A 20 mm tube with a 16 mm air cylinder inside needs a rear closure that also connects it to a robot. Measure from the tube's rear face.

1. The tube has a smooth 18.2 mm mouth down to 2.1 mm, then an M18 x 0.75 thread down to 7.8 mm. A 16 x 1 O-ring seals in the mouth.
2. The piston rests on the closure 7.5 mm inside the tube. Air must still get behind it.
3. Behind the tube, an extension tube with an internal M17 x 1 thread screws on. An M5 air fitting sits on the axis, inside that tube.
4. A 20 mm clamp slides onto the tube from the rear, over this closure.
5. Air is at up to 8 bar, about 210 N on the closure out to its seal. The piston's 17.2 mm stroke should take about 0.01 s, not less.
6. It must tighten with a spanner and add at most 25 mm of length.

Make 1,000 a year.

All the interfaces lie on one axis, so this is a turned part in aluminium 6061-T6, with only the spanner flats milled, then anodised.

The plug is 7.5 mm long. Its O-ring groove is 16.7 mm across: (18.2 - 16.7) / 2 = 0.75 mm of depth squeezes the 1 mm cord by a quarter. The groove also serves as the thread's relief. An 18.1 mm spigot backs the ring.

Behind the seam come a 2 mm collar at 20 mm, flush with the tube, a hexagon of 18 mm across flats and the M17 x 1 stud. The hexagon's corners are turned to 20 mm, so a clamp passes. Together they add 16 mm.

The M5 port leads into a 4.2 mm passage that stops short of the front. A hole of 0.85 mm, 1.65 mm long, finishes it and slows the piston; the diameter is to be proved by timing. A recess 12 mm wide and 0.5 mm deep spreads the air behind the resting piston.

The model, in CadQuery:

```python
"""Rear cap."""

from math import cos, radians, sin, tan
import cadquery as cq

SHANK_D = 20
SEAM_CHAMFER = 0.2
PLUG_THREAD = 18
LEAD_IN = 0.3
COLLAR_L, HEX_L, HEX_AF, HEX_CHAMFER = 2, 5, 18, 0.5
STUD_THREAD = 17
STUD_L = 9
STUD_RELIEF_D, STUD_RELIEF_L, STUD_CHAMFER = 15.5, 2, 0.8  # the relief lies behind the hexagon
PORT_THREAD, PORT_PITCH, PORT_DEPTH = 5, 0.8, 6  # M5 air port with a flat sealing face; its tap drill runs on to the restrictor
RESTRICTOR_D, RESTRICTOR_L = 0.85, 1.5  # limits the piston's speed; the length counts from the tip of the passage's drill point
PLUG_L, PLUG_CHAMFER, SPIGOT_D = 7.5, 0.6, 18.1  # the spigot backs the O-ring
GLAND_D, GLAND_W, GLAND_AT = 16.7, 1.4, 0.6  # squeezes the ring by a quarter, and is the thread's relief
RECESS_D, RECESS_DEPTH = 12, 0.5  # lets the air behind the resting piston


def drill_point(d, angle=140):
    return d / 2 / tan(radians(angle / 2))


CAP_REAR = -(COLLAR_L + HEX_L + STUD_L)
PASSAGE_D = PORT_THREAD - PORT_PITCH
PASSAGE_DEPTH = PLUG_L - CAP_REAR - RECESS_DEPTH - RESTRICTOR_L - drill_point(PASSAGE_D)

r, hex_rear = SHANK_D / 2, -(COLLAR_L + HEX_L)
cap = (
    cq.Workplane("XZ")
    .polyline([
        (0, CAP_REAR), (STUD_THREAD / 2 - STUD_CHAMFER, CAP_REAR), (STUD_THREAD / 2, CAP_REAR + STUD_CHAMFER),
        (STUD_THREAD / 2, hex_rear - STUD_RELIEF_L), (STUD_RELIEF_D / 2, hex_rear - STUD_RELIEF_L), (STUD_RELIEF_D / 2, hex_rear),
        (r - HEX_CHAMFER, hex_rear), (r, hex_rear + HEX_CHAMFER), (r, -SEAM_CHAMFER), (r - SEAM_CHAMFER, 0),
        (SPIGOT_D / 2, 0), (SPIGOT_D / 2, GLAND_AT), (GLAND_D / 2, GLAND_AT), (GLAND_D / 2, GLAND_AT + GLAND_W), (PLUG_THREAD / 2, GLAND_AT + GLAND_W),
        (PLUG_THREAD / 2, PLUG_L - PLUG_CHAMFER), (PLUG_THREAD / 2 - PLUG_CHAMFER, PLUG_L), (0, PLUG_L),
    ])
    .close()
    .revolve(360, (0, 0), (0, 1))
)

# spanner flats
hex_r = HEX_AF / 2 / cos(radians(30))
flats = (
    cq.Workplane("XY", origin=(0, 0, hex_rear))
    .circle(SHANK_D)
    .polyline([(hex_r * cos(radians(a)), hex_r * sin(radians(a))) for a in range(0, 360, 60)])
    .close()
    .extrude(HEX_L)
)
cap = cap.cut(flats)

# air port, passage, restrictor and recess
passage = (
    cq.Workplane("XZ", origin=(0, 0, CAP_REAR))
    .polyline([
        (0, 0), (PASSAGE_D / 2, 0), (PASSAGE_D / 2, PASSAGE_DEPTH),
        (0, PASSAGE_DEPTH + drill_point(PASSAGE_D)),
    ])
    .close()
    .revolve(360, (0, 0), (0, 1))
)
cap = (
    cap.faces("<Z").workplane(origin=(0, 0, 0))
    .cskHole(PORT_THREAD, PORT_THREAD + 2 * LEAD_IN, 90, depth=PORT_DEPTH)
    .cut(passage)
    .faces(">Z").workplane(origin=(0, 0, 0))
    .cboreHole(RESTRICTOR_D, RECESS_D, RECESS_DEPTH)
)

result = cap
```
